The suction fan of a robot vacuum runs in a spiral housing of PBT-GF30, and this part closes the housing's back and holds the motor. Everything is measured from the inlet's outer face, on the fan's axis. The housing's open face lies at z = 15 mm, with walls 1.8 mm thick. Its inside follows four arcs: centre (1, 3.5) radius 31, (−1, 1) radius 23.5, (−1, −0.5) radius 25 and (1, −0.5) radius 27 mm, open at y = 21.5 mm from x = 17 to 32 mm. These are its sizes at the open face; toward the inlet the walls lean in by 3°. The motor's turning bell, 24 mm across, reaches from z = 11 to 22 mm. Its driver board, 39 mm across, also carries the bearings; it seats at z = 23.4 mm with three 2.2 mm screws at radius 16.5 mm. The impeller's back ends at z = 12.2 mm. The motor takes 28 W at 38,000 rpm, and the joint must hold 5 kPa. Make 100,000 a year.

Because the board carries the bearings, this part decides where the impeller runs inside the housing. It has to stay stiff beside a warm 28 W motor, and PBT-GF30 does; being the housing's own material, it can also be welded to it, which seals the joint without screws or a gasket.

The plate is 1.8 mm thick and follows the housing's outside. A thin tongue, 1.5 mm deep, fits inside the housing's wall with about 0.08 mm to spare. It centres the cover for welding and ends at z = 13.5 mm, above the impeller's back.

The weld itself lies where the plate rests flat on the end of the housing's wall. There is no bead there for ultrasound to melt, and the tongue is loose, so the joint as drawn suits only a laser that shines through the plate. For that, this part must be moulded in a laser-transparent grade of PBT-GF30 and the housing in an absorbing one, and the two clamped while the beam runs round the wall. With one ordinary grade for both, the joint won't seal.

Round the motor stands a full collar, not just three posts. Its 26 mm bore leaves about 1 mm round the bell, and the board lies on its end and closes it, so little air escapes there. Three screw bosses are merged into the collar, which braces them. Collar and bosses end in one plane, from one half of the mould, so the board sits square to the axis.

The model, in CadQuery:

```python
"""Scroll cover."""

import math
import cadquery as cq

DRAFT = 1
RIB_DRAFT = 0.6  # ribs, posts and free walls
SHUT_OFF = 3  # taper of the tongue's outside, the same as that of the housing's wall
THIN = 1.8  # walls of small mouldings
RIB = 1.6
SMALL_BOSS_D = 5
SMALL_PILOT_D = 1.75
VOLUTE = [(1, 3.5, 31), (-1, 1, 23.5), (-1, -0.5, 25), (1, -0.5, 27)]  # centres and radii of its arcs
OUTLET_X = 17
OUTLET_Y = 21.5
SCROLL_DEPTH = 15
BELL_D = 24
DRIVER_Z = 23.4
DRIVER_SCREWS = 3
DRIVER_SCREW_R = 16.5


def drafted(sketch, z0, z1, draft=DRAFT):
    """The sketch extruded from z0 to z1, up or down, narrowing by the draft."""
    solid = sketch.extrude(abs(z1 - z0), taper=draft)
    if z1 < z0:
        solid = solid.mirror("XY")
    return solid.translate((0, 0, z0))


def post(d, z0, z1, draft=RIB_DRAFT):
    """A round boss or core pin, d across at z0."""
    return drafted(cq.Workplane("XY").circle(d / 2), z0, z1, draft)


def pilot(d, z0, z1, lead=0.3):
    """The cored hole for a thread-forming screw, with a lead-in at its mouth z0."""
    end_r = d / 2 - abs(z1 - z0) * math.tan(math.radians(RIB_DRAFT))
    return (
        cq.Workplane("XZ")
        .polyline([(0, z0), (d / 2 + lead, z0), (d / 2, z0 + math.copysign(lead, z1 - z0)), (end_r, z1), (0, z1)])
        .close()
        .revolve(360, (0, 0, 0), (0, 1, 0))
    )


def volute(grow, beyond=0):
    """Four arcs of growing radius, from the tongue round to the outlet, which blows upward."""
    (ax, ay, ar), (bx, by, br), (cx, cy, cr), (dx, dy, dr) = ((x, y, r + grow) for x, y, r in VOLUTE)
    side = OUTLET_X - grow
    tongue = (side, by + math.sqrt(br**2 - (side - bx) ** 2))
    top = OUTLET_Y + beyond
    return (
        cq.Workplane("XY")
        .moveTo(ax + ar, top)
        .lineTo(side, top)
        .lineTo(*tongue)
        .radiusArc((bx, by + br), -br)
        .radiusArc((cx - cr, cy), -cr)
        .radiusArc((dx, dy - dr), -dr)
        .radiusArc((ax + ar, ay), -ar)
        .close()
    )


def driver_screws():
    return cq.Workplane("XY").polarArray(DRIVER_SCREW_R, 90, 360, DRIVER_SCREWS)


top, bore = SCROLL_DEPTH + THIN, BELL_D + 2
boss = post(SMALL_BOSS_D, top - 1, DRIVER_Z).val()
core = pilot(SMALL_PILOT_D, DRIVER_Z, top - 0.5).val()

cover = (
    drafted(volute(THIN), SCROLL_DEPTH, top)
    .union(post(bore + 2 * RIB, top - 1, DRIVER_Z))
    .union(drafted(volute(-0.05, -1), SCROLL_DEPTH + 0.5, SCROLL_DEPTH - 1.5, SHUT_OFF))
    .union(driver_screws().eachpoint(lambda loc: boss.moved(loc), True))
    .cut(driver_screws().eachpoint(lambda loc: core.moved(loc), True))
    .cut(post(bore, SCROLL_DEPTH - 1, DRIVER_Z))
    .cut(drafted(volute(-1.2, 3), SCROLL_DEPTH - 2, SCROLL_DEPTH))  # leaves the tongue of the weld
)

result = cover
```
